Keep dust and chips out of the rod bearing of a conveyor stop. All depths are measured down from the mouth of the collar that holds this part.

- Seat: a 24 mm bore with a groove 25 mm across, from 2.5 to 4.5 mm deep. The rod's bush begins at 6.5 mm.
- Rod: 19.96 mm, ground, moving 25 mm up to 5 times a second. Its top goes from 21 mm above the mouth to 4 mm below it. The top edge has a 0.5 mm chamfer, blended where it meets the shank.
- The rod must always stay wiped or covered somewhere, and must find its way back out without catching.
- The spring that lifts the rod has only 23 N to spare for its weight and all drag.
- No working pressure; 0 to 60 °C; greased.
- Quantity: 5,000 a year.

The rod's end sinks below the mouth, so a single lip at the top would lose it. This ring has two. The upper lip, 0.5 mm below the mouth, cleans the rod as it moves. Behind it a taper of about 15 degrees leads the returning end back through the lip. The lower lip is 6.2 mm down. The rod's full diameter starts 4.75 mm down at its lowest, so that lip's edge keeps about 1.4 mm of hold, less whatever the end stop gives.

Both edges are moulded about 0.2 mm inside the rod's surface and are 0.5 mm thick. A gutter behind the upper lip and free space behind the lower one let them bend, which keeps the drag low.

A 24.9 mm bead snaps into the groove, with a 1.5 mm gap in its rim, so no fastener is needed. TPU resists wear and is soft enough to snap in. The ring is injection moulded, with the mould parting at the top of the bead, away from the wiping edges.

The model, in CadQuery:

```python
"""Wiper. No air pressure reaches it. The upper lip wipes all of the rod that has stood out; the rod's end then sinks into the gentle taper
behind that lip and rises along it again, while the lower lip never leaves the rod. The top of the bead is z = 0."""

import cadquery as cq

ROD_D = 20
LEAD_IN = 0.5
MOUTH_D = 24
MOUTH_L = 2.5
BEAD_GROOVE_D = 25
BEAD_GROOVE_W = 2
LIP_PRESS = 0.2
LIP_T = 0.5
WIPER_SUNK = 0.5
WIPER_H, WIPER_BORE, WIPER_GRIP, BEAD_PLAY = 5.7, 20.7, 0.1, 0.1
GUTTER_D, GUTTER_W, GUTTER_DEPTH, SKIRT_D = 22.2, 0.4, 1.5, 22.4  # free the upper and the lower lip to bend
BLEED_W = 1.5  # a gap in the bead, so that no pressure builds up behind the wiper


edge_r, rim_r, bead_r = ROD_D / 2 - LIP_PRESS, (MOUTH_D + WIPER_GRIP) / 2, (BEAD_GROOVE_D - BEAD_PLAY) / 2
top, under = MOUTH_L - WIPER_SUNK, BEAD_PLAY - BEAD_GROOVE_W
foot, floor = top - WIPER_H, top - GUTTER_DEPTH
upper_lip = [(WIPER_BORE / 2, 0), (edge_r, top), (edge_r + LIP_T, top), ((GUTTER_D - GUTTER_W) / 2, floor)]
outer_rim = [((GUTTER_D + GUTTER_W) / 2, floor), (rim_r - LIP_T, top), (rim_r, top), (rim_r, 0)]
bead = [(bead_r, 0), (bead_r, under + LEAD_IN), (MOUTH_D / 2, under)]
lower_lip = [(SKIRT_D / 2, under), (edge_r + LIP_T, foot), (edge_r, foot), (WIPER_BORE / 2, under)]
wiper = (
    cq.Workplane("XZ")
    .polyline(upper_lip + outer_rim + bead + lower_lip)
    .close()
    .revolve(360, (0, 0, 0), (0, 1, 0))
)
bleed = (
    cq.Workplane("XY", origin=(0, MOUTH_D / 2 - BEAD_PLAY, -BEAD_GROOVE_W))
    .box(BLEED_W, BLEED_W, BEAD_GROOVE_W, centered=(True, False, False))
)

result = wiper.cut(bleed)
```
